- Six soft keys that work switches on a circuit board.
- Datum: the board's upper face; x and y from the case's centre.
- Switches: 6 × 6 mm, 5 mm high, at x = ±13 and y = 2, −17 and −36 mm. They click within 0.3 mm of travel.
- The case's outer face is 10.4 mm above the board. Its key holes are 13.8 mm across there and 13.5 mm at their lower end.
- Tubular walls round those holes end 2.4 mm above the board and keep the part down.
- Free area on the board: x within ±29 mm, y from −48 to 15 mm.
- Fingers press from above, many thousands of times.
- Yearly need: 2,000.

Six loose caps would each need a guide and a return spring. One silicone mat gives both: every key hangs in a ring of rubber only 0.5 mm thick, which bends when pressed and lifts the key again. The ring is about 2 mm wide, between the 12.8 mm key and a 17 mm recess below.

The mat is 47 × 59 mm and 2.4 mm thick, so it just fills the height under the case's tubular walls. A hollow 9.4 mm across under each key clears the switch's 8.5 mm diagonal. Its roof is 5.2 mm up, 0.2 mm above the switch, so a resting key doesn't press it and the click comes within 0.5 mm.

The keys stand 1.5 mm out of the case. They taper by 2° for release and have at least 0.36 mm of room all round.

Each key has about 0.5 cm³ of air under it. If the rim sealed that in, a press of 0.5 mm would take 3 to 4 N more, and suction would slow the key's return. So the underside has six grooves, 2 mm wide and 0.5 mm deep, one from each recess through the 2 mm rim to the nearer long edge.

The part in CadQuery (millimetres):

```python
"""Keypad. Each key rides on a thin web, 0.2 above a tact switch of 6 x 6 x 5: it clicks within 0.5 of travel, and stands 1.5 out of the case."""

import cadquery as cq

BOARD_T = 1.6
CASE_TOP = 25
KEY_BOARD_Z = 13
KEYS, KEY_D, KEY_WEB = [(s * 13, y) for y in (2, -17, -36) for s in (-1, 1)], 13, (17, 0.5)

KEYPAD_T = 2.4
SWITCH_H = 5
VENT_W, VENT_H = 2, 0.5

(span, web), top = KEY_WEB, CASE_TOP + 1.5 - KEY_BOARD_Z - BOARD_T
y0, y1 = KEYS[-1][1] - 10.5, KEYS[0][1] + 10.5

pad = (
    cq.Workplane("XY")
    .center(0, (y0 + y1) / 2)
    .rect(47, y1 - y0)
    .extrude(KEYPAD_T)
    .edges("|Z")
    .fillet(6)
)
keys = (
    cq.Workplane("XY", origin=(0, 0, KEYPAD_T))
    .pushPoints(KEYS)
    .circle((KEY_D - 0.2) / 2)
    .extrude(top - KEYPAD_T, taper=2)
)
web_recesses = cq.Workplane("XY").pushPoints(KEYS).circle(span / 2).extrude(KEYPAD_T - web, taper=2)
switch_recesses = cq.Workplane("XY").pushPoints(KEYS).circle(9.4 / 2).extrude(SWITCH_H + 0.2, taper=2)

# vents, from each recess to the nearer long edge
vents = (
    cq.Workplane("XY")
    .pushPoints([(1.5 * x, y) for x, y in KEYS])
    .rect(abs(KEYS[0][0]), VENT_W)
    .extrude(VENT_H)
)

result = pad.union(keys).cut(web_recesses).cut(switch_recesses).cut(vents)
```
